- Holds a lens where a light beam enters the cuvette compartment of a spectrophotometer, and trims the beam to 8 mm just before the lens.
- Datum: the beam's axis and the outer face of the compartment's wall.
- Wall: 1 mm sheet with an 18.5 mm hole on the axis, and a 2.4 mm hole 15 mm to each side for M2 x 5 screws put in from inside.
- Lens: 15 mm across, flat on one side, 3 mm thick in the middle. Its flat side faces outward, 2.5 mm outside the datum face.
- A cover stands 7.9 mm outside the datum face. A foam ring, 30 mm outside, 20 inside and 4 thick, fills the gap to it and should be squeezed by about 30%.
- No load but the foam's push; stray light matters.
- Needed: 2,000 a year.

Everything here lies round one axis, so the cell is turned from aluminium bar and anodised black.

An 18 mm nose, 2 mm long, drops into the wall's hole and centres the cell. The lens seat is bored from the nose's side, 15.2 mm across and 4.5 mm deep, so nose and seat are cut in one chucking and share an axis. The seat's floor lies 2.5 mm outside the wall, where the lens's flat side belongs. The lens is glued in at its rim, in the 0.1 mm that the seat leaves all round. An 8 mm hole through that floor is the beam's stop.

The flange is 5 mm thick. That leaves 2.9 mm for the 4 mm foam, a squeeze of 28%. At 38 mm across it reaches past the ring and leaves 3 mm of metal outside the two M2 threads. These go right through the flange, and the screws fill 4 mm of them.

The model, in FreeCAD:

```python
"""Lens cell."""

import FreeCAD as App
import Part
from FreeCAD import Vector

PITCH = {2: 0.4, 3: 0.5, 4: 0.7, 5: 0.8}
BLIND = {2: (6, 8), 3: (8, 10)}  # tapped and drilled depths
PORT_D, PORT_PITCH, CELL_D, CELL_T, CELL_NOSE = 18, 30, 38, 5, 2
LENS_SEAT = 15.2
LENS_SUNK = 4.5
ENTRY_BORE = 8
BREAK = 0.4


def rod(d, z0, z1):
    return Part.makeCylinder(d / 2, z1 - z0, Vector(0, 0, z0))


def blind_thread(d, at):
    """Down from each place."""
    return [
        rod(size, -depth, 0).transformed(place.toMatrix())
        for size, depth in zip((d, d - PITCH[d]), BLIND[d])
        for place in at
    ]


length = CELL_T
clear = ENTRY_BORE

cell = rod(CELL_D, 0, length).fuse(rod(PORT_D, -CELL_NOSE, 0)).removeSplitter()
nose_rim = [e for e in cell.Edges if abs(e.CenterOfMass.z + CELL_NOSE) < 1e-4]
cell = cell.makeChamfer(BREAK, nose_rim)
cell = cell.cut(rod(clear, -CELL_NOSE, length))
cell = cell.cut(rod(LENS_SEAT, -CELL_NOSE, LENS_SUNK - CELL_NOSE))

flip = App.Rotation(Vector(1, 0, 0), 180)
places = [App.Placement(Vector(0, s * PORT_PITCH / 2, 0), flip) for s in (-1, 1)]
for hole in blind_thread(2, places):
    cell = cell.cut(hole)

result = cell.removeSplitter()
Part.show(result)
```
